100,000 small DC motors a year need an end cap that closes the can and carries the rotor's rear bearing. Take its inner face and the motor's axis as datum. A bronze bush, 15.05 mm across and 5 long, lies from 1.2 to 6.2 mm behind that face, and the 5 mm shaft ends at 8.2 mm. The can's mouth is 39.8 mm inside and 42.2 mm outside, with three notches on each side, 2.5 wide at 5.3 mm pitch, whose floors lie 1 mm in front of the cap's inner face; its rim is staked over the cap. Two live terminals leave through plastic sleeves, 3.8 by 8.4 mm, centred 16.5 mm out toward the notches. The brush carrier in front has ears 1 mm thick on the floors of the same notches, four 4.5 mm air holes on a 28 mm circle, at 45° to the terminals, and two 2 mm holes for assembly pins at ±(4.3, 10), seen from outside, x toward the terminals.

The cap is stamped from 1.2 mm DC01 strip. Its bush seat is drawn out of the same sheet, reamed to 15 mm so that the bush presses in, and the piece is then zinc-plated.

The disc is 39.7 mm across, which centres it in the can's mouth with 0.1 mm of play. Three ears on each side, 2.3 mm wide, drop into the notches. They set the cap's angle and, resting on the carrier's ears, its depth, and the can's rim is staked over the edge of the disc between them.

The boss rises 6.2 mm from the outer face and is 17.4 mm outside. Its end keeps a lip round a 9 mm hole: the bush stops on the lip, and the shaft passes through.

Two openings of 4.1 by 8.7 mm leave 0.15 mm round each plastic sleeve, so no live metal touches the steel. The air and pin holes repeat the carrier's, so that air and assembly pins go straight through.

CAD program (build123d, mm):

```python
"""Rear cap. z = 0 is its outer face, and the bush's boss points along +z."""

from build123d import *

CAN_D = 42
CAP_T = 1.2
IRONED_T = 1.2
MOUTH_FLARE = 0.1
NOSE_D = 17.4
NOSE_ROOT = 0.5
NOSE_CORNER = 0.6
NOSE_HOLE = 9
NOTCH_W = 2.5
NOTCH_PITCH = 5.3
MOUTH_ID = CAN_D + 2 * (MOUTH_FLARE - IRONED_T)
EAR_PLAY = 0.2
CAP_PLAY = 0.1
CAP_BOSS_H = 6.2
INLETS, INLET_D, INLET_CIRCLE = 4, 4.5, 28  # air inlets in the cap
BUSH_SEAT = 15
TAB_OFFSET = 16.5
TOWER_T = 3.8
TOWER_W = 8.4
TOWER_CORNER = 1.2
CHIMNEY_PLAY = 0.3
PARK_D, PARK_PLACES = 2, [(-4.3, 10), (4.3, -10)]  # seen from inside; pins through cap and carrier hold the brushes apart while the cap goes on


def section(corners, plane=Plane.XZ):
    """A closed outline through (r, z) or (r, z, radius) corners, to revolve or extrude."""
    with BuildSketch() as outline:
        with BuildLine():
            Polyline(*[corner[:2] for corner in corners], close=True)
        make_face()
        for r, z, *radius in corners:
            if radius:
                fillet(outline.vertices().sort_by_distance((r, z, 0))[0], radius[0])
    return plane * outline.sketch


def boss_section(height, sheet, wall):
    """Outside and inside of a drawn bush seat on a sheet whose outer face is z = 0, each from the axis outward."""
    outside = [(0, height), (NOSE_D / 2, height, NOSE_CORNER + wall), (NOSE_D / 2, 0, NOSE_ROOT)]
    inside = [(0, height - wall), (BUSH_SEAT / 2, height - wall, NOSE_CORNER), (BUSH_SEAT / 2, -sheet, NOSE_ROOT + wall)]
    return outside, inside


def eared_disc(diameter):
    """A disc with an ear for each notch of the can."""
    with BuildSketch() as disc:
        with GridLocations(0, NOTCH_PITCH, 1, 3):
            Rectangle(2 * CAN_D, NOTCH_W - EAR_PLAY)
        Circle(CAN_D / 2, mode=Mode.INTERSECT)
        Circle(diameter / 2)
    return disc.sketch


def cap_section(radius):
    outside, inside = boss_section(CAP_BOSS_H, CAP_T, CAP_T)
    return outside + [(radius, 0)], inside + [(radius, -CAP_T)]


outside, inside = cap_section(CAN_D)
with BuildPart() as cap:
    revolve(section(outside + inside[::-1]), Axis.Z)
    extrude(eared_disc(MOUTH_ID - CAP_PLAY), amount=2 * CAP_BOSS_H, both=True, mode=Mode.INTERSECT)
    Hole(NOSE_HOLE / 2)
    with PolarLocations(INLET_CIRCLE / 2, INLETS, 45):
        Hole(INLET_D / 2)
    with Locations(*[(x, -y) for x, y in PARK_PLACES]):
        Hole(PARK_D / 2)
    with BuildSketch():
        with PolarLocations(TAB_OFFSET, 2):
            RectangleRounded(TOWER_T + CHIMNEY_PLAY, TOWER_W + CHIMNEY_PLAY, TOWER_CORNER)
    extrude(amount=-CAP_T, mode=Mode.SUBTRACT)

result = cap.part
```
